The pan drive of a rover's turret stands on the deck and needs a cover against rain, sand and fingers. Make it in two equal pieces that can be taken away sideways while the turret stays in place. That makes two pieces a year.

Measure from the turret's axis and up from the deck. A turning disc, 270 mm across, has its underside at 104 mm. Water runs off its rim and must not get into the drive. Under the disc, the belt drive reaches 125 mm from the axis and 97 mm high. The motor's plate reaches 141 mm aft, up to 78 mm high. Other fittings on the deck begin 165 mm to the side; they can be unscrewed before the cover comes off.

Screws of 4.2 mm come up through the deck, 138 mm to each side and 110 mm fore and aft. The cover carries no load beyond knocks.

The disc is wider than any opening it can shelter, so a one-piece cover could never come off. Two equal halves part on the centre line with a 1 mm gap. That gap runs under the disc's rim and straight above the motor's plate; left open, it would let water drip into the drive. So I close it with closed-cell foam, 3 mm wide and 2 mm thick. It is glued along one half's parting edges before the cover is fitted, and the other half squeezes it to 1 mm.

Together they form a box 300 mm square and 100 mm high. The 3 mm walls leave 147 mm inside, past the motor plate's 141 mm. The round opening on top is 254 mm across, which clears the belt drive. An upstand of 2.5 mm rings it, 260 mm across. The disc overhangs that by 5 mm all round and passes 1.5 mm above it, so water drips outside the upstand.

Two 20 mm bosses, 18 mm high, take the screws from below in 3.3 mm pilot holes. Notches at the foot, 12 mm wide and 3 mm high, drain what still gets in. Above them each half's side wall is closed, because any hole there would let in driven rain and sand.

For two pieces a year I print them in PA12 powder, which gives walls, bosses and upstand in one piece without a mould.

CAD program (CadQuery, mm):

```python
"""Plinth half."""

import cadquery as cq

PLINTH, PLINTH_H, SHELL = 300, 100, 3
PLINTH_SCREWS = [(138, -110), (138, 110)]
PLINTH_OPENING, UPSTAND = 254, 2.5
PILOT = {2.9: 2.3, 4.2: 3.3}

inside = cq.Workplane("XY").rect(PLINTH - 2 * SHELL, PLINTH - 2 * SHELL).extrude(PLINTH_H - SHELL)
posts = cq.Workplane("XY").pushPoints(PLINTH_SCREWS).rect(20, 20).extrude(18)
pilots = cq.Workplane("XY").pushPoints(PLINTH_SCREWS).circle(PILOT[4.2] / 2).extrude(18)
upstand = (
    cq.Workplane("XY", origin=(0, 0, PLINTH_H))
    .circle(PLINTH_OPENING / 2 + SHELL)
    .extrude(UPSTAND)
)
opening = cq.Workplane("XY").circle(PLINTH_OPENING / 2).extrude(PLINTH_H + UPSTAND)
drains = cq.Workplane("YZ").pushPoints([(-60, 0), (60, 0)]).rect(12, 6).extrude(PLINTH)

half = (
    cq.Workplane("XY")
    .rect(PLINTH, PLINTH)
    .extrude(PLINTH_H)
    .edges("|Z")
    .fillet(2)
    .faces(">Z")
    .edges()
    .chamfer(1)
    .cut(inside)
    .union(posts)
    .cut(pilots)
    .union(upstand)
    .cut(opening)
    .cut(drains)
)

# foam on one half's parting edges fills the 1 mm between the halves
half = half.intersect(
    cq.Workplane("YZ", origin=(0.5, 0, 0)).rect(2 * PLINTH, 2 * PLINTH).extrude(PLINTH)
)

result = half
```
